Each track wheel of a robot needs a stop at both ends that limits its sideways movement by touching only the bearing's inner ring. Measured from the inner face of the side plate, the axle's 20 mm journal runs in for 19.3 mm to a shoulder, and the outer face of the 14 mm wide bearing stands nominally 5 mm away. The wheel must be free to move 0.3 mm each way, so that tightening the axle's bolts never loads its balls. The inner ring is 28.6 mm across. In a turn the wheel can push sideways with up to 2,800 N, in mud and water. A thousand stops are needed a year.

A plain ring, 4.7 mm long, fills the 5 mm gap less the 0.3 mm of movement. The axle's end bears on the side plate, so the ring itself is never clamped.

Its outside is 27 mm, inside the bearing's 28.6 mm inner ring, so it cannot touch the seal. The bore is 20.2 mm, which slides over the journal, and both its edges are chamfered 0.5 mm. The remaining face carries 2,800 N at about 13 MPa, so strength does not choose the steel.

At a thousand a year, quick cutting does. I use free-cutting bright bar: bore it, part it off and face it to length. The outside stays as drawn. Zinc plating protects it. Length is the size to watch, since it sets the float.

The part in FreeCAD (millimetres):

```python
"""Spacer."""

import FreeCAD as App
import Part
from FreeCAD import Vector

WHEEL_BEARING = (20, 28.6, 47, 14)  # 6204-2RS: bore, inner ring, outside, width
SPACER_D, SPACER_ROOM, SPACER_PLAY, END_FLOAT = 27, 5, 0.2, 0.6  # each wheel floats between shoulders and spacers, so that no bolt loads its balls
SPACER_L = SPACER_ROOM - END_FLOAT / 2


def rims(shape, diameter):
    """The round edges of the given diameter."""
    return [e for e in shape.Edges if isinstance(e.Curve, Part.Circle) and abs(2 * e.Curve.Radius - diameter) < 0.001]


bore = WHEEL_BEARING[0] + SPACER_PLAY
spacer = Part.makeCylinder(SPACER_D / 2, SPACER_L)
spacer = spacer.cut(Part.makeCylinder(bore / 2, SPACER_L + 2, Vector(0, 0, -1)))
spacer = spacer.makeChamfer(0.5, rims(spacer, bore))

result = spacer
Part.show(result)
```
